When a hub motor drives, its axle tries to turn in the fork, and this part keeps it from creeping should the nut's clamping relax. It goes over an M14 axle end with flats 10 mm apart, between the outer face of a steel fork plate, 4 to 6 mm thick, and a split washer 24 mm across under the nut; the plate has a 10.1 mm slot for the flats, and a 4.5 mm hole with a 1.5 mm chamfer, 15.5 mm from the axle's centre and in line with the flats. The nut clamps with 14 kN, whose friction holds 38 N m, and the two axle ends together pass 50 N m at peak; the place is outdoors and wet, and 12,000 are needed a year.

The part has to lock onto the flats and into the plate's hole, so it is a flatted washer with a bent tab. It is stamped from 2 mm DC01, which bends without cracking, and zinc plated against the wet. The hole is 10.2 mm between its flats, a clearance of 0.1 mm a side. The disc is 25 mm across and carries the whole split washer.

The tab is 3.6 x 2 mm. Its diagonal is 4.12 mm, and 4.25 mm with 0.1 mm more on width and thickness, as die and sheet may give, so it goes into the 4.5 mm hole. A tab 4 mm wide would have a diagonal of 4.47 mm, which leaves only 0.03 mm in the hole; with the same 0.1 mm more it would be 4.61 mm and wouldn't go in. It reaches 6 mm below the washer, right through the thickest plate. The 1.5 mm inside bend lies in the hole's chamfer. Alone, with half the peak, the tab would see 25 N m / 15.5 mm = 1.6 kN, or 224 MPa in shear, which is too much for this steel. Should the clamping relax, the flats meet the plate's slot after 0.6 degrees, while the washer has 1.2 degrees of play on them. So the tab is the last line, behind the clamping and the slot.

CAD program (CadQuery, mm):

```python
"""Tab washer."""

import cadquery as cq

THREAD_D = 14
FLATS = 10
TAB_WASHER_D, TAB_WASHER_T, TAB_W, TAB_BEND_Y, TAB_BEND_R, TAB_LEG = 25, 2, 3.6, 12.5, 1.5, 4.5  # the tab's diagonal has to clear the plate's 4.5 hole

flatted_hole = (
    cq.Workplane("XY")
    .circle(THREAD_D / 2 + 0.1)
    .extrude(TAB_WASHER_T)
    .intersect(
        cq.Workplane("XY").box(FLATS + 0.2, 2 * THREAD_D, TAB_WASHER_T, centered=(True, True, False))
    )
)

tab = (
    cq.Workplane("YZ")
    .lineTo(-TAB_BEND_Y - 0.5, 0)
    .tangentArcPoint((-TAB_BEND_R, -TAB_BEND_R))
    .line(0, -TAB_LEG)
    .line(-TAB_WASHER_T, 0)
    .line(0, TAB_LEG)
    .tangentArcPoint((TAB_BEND_R + TAB_WASHER_T, TAB_BEND_R + TAB_WASHER_T))
    .lineTo(0, TAB_WASHER_T)
    .close()
    .extrude(TAB_W / 2, both=True)
)

washer = (
    cq.Workplane("XY")
    .circle(TAB_WASHER_D / 2)
    .extrude(TAB_WASHER_T)
    .union(tab)
    .cut(flatted_hole)
)

result = washer
```
